A servo motor turns a robot arm about its upright axis through a small gear on its shaft. The gear meshes with a wheel of 132 teeth, module 2.5 and 20° pressure angle, whose axis is 190 mm from the motor's. Measured from the shoulder on the motor shaft, the wheel's teeth lie from 2 to 26 mm. The shaft's seat is 22.03 mm in diameter and 27.5 mm long, with a 6 mm wide key standing 2.5 mm proud, and a washer screwed to the shaft's end holds the gear. It transmits 32 N m continuously and 80 N m at peak, in both directions, at up to 3,400 rpm in oil. One per arm, 1,000 a year.

The centre distance settles the teeth: 2 × 190 / 2.5 − 132 = 20. That is enough to avoid undercut at 20°.

At peak the teeth carry 80 / 0.025 = 3,200 N. Over the 24 mm in mesh that is about 170 MPa at the root and 830 MPa in contact, so the flanks need a hard case. I choose 16MnCr5: turned, keyway broached, hobbed and case-hardened.

The gear is 28 mm wide, so it overlaps the wheel by 2 mm on each side and stands 0.5 mm past the shaft for the washer to clamp. The bore is ground to 22 mm after hardening, which leaves 0.03 mm of shrink fit. The fit then carries the reversing torque and the key is a safeguard. About 8 mm of steel remains between keyway and tooth root.

The part in CadQuery (millimetres):

```python
"""Pinion 1."""

import math
import cadquery as cq

LEAD = 0.5  # lead-in chamfer of bores, spigots and shaft ends
BACKLASH = 0.05  # of the module, on each gear

module, teeth, end = 2.5, 20, 28
shaft = 22
key_width, key_height = 6, 6  # DIN 6885 A, on the +x side of a shaft along z
key_floor = shaft / 2 - 3.5
keyway_top = key_floor + key_height + 0.3

tip_d = module * (teeth + 2)
pitch_r = module * teeth / 2
base_r, root_r, over_r = pitch_r * math.cos(math.radians(20)), pitch_r - 1.25 * module, pitch_r + 1.25 * module


def polar(radius, angle):
    return radius * math.cos(math.radians(angle)), radius * math.sin(math.radians(angle))


def half_gap(r):
    rolls = [math.acos(min(base_r / x, 1)) for x in (r, pitch_r)]
    at_pitch = module * (math.pi / 2 + BACKLASH) / (2 * pitch_r)
    return math.degrees(at_pitch + math.tan(rolls[0]) - rolls[0] - math.tan(rolls[1]) + rolls[1])


def cut_teeth(wheel):
    """Cuts 20 degree involute teeth into a blank; the first tooth points along x."""
    left, right = ([polar(r, side * half_gap(r)) for r in (root_r, base_r, pitch_r, over_r)] for side in (1, -1))
    gap = (
        cq.Workplane("XY")
        .moveTo(*right[0])
        .lineTo(*right[1])
        .threePointArc(right[2], right[3])
        .lineTo(*left[3])
        .threePointArc(left[2], left[1])
        .lineTo(*left[0])
        .close()
        .extrude(end)
        .val()
    )
    gaps = cq.Workplane("XY").polarArray(0, 180 / teeth, 360, teeth).eachpoint(lambda loc: gap.moved(loc))
    return wheel.cut(gaps)


wheel = (
    cq.Workplane("XY")
    .circle(tip_d / 2)
    .circle(shaft / 2)
    .extrude(end)
    .faces("|Z")
    .edges()
    .chamfer(LEAD)
)
keyway = cq.Workplane("XY").box(keyway_top, key_width, end, centered=(False, True, False))

result = cut_teeth(wheel.cut(keyway))
```
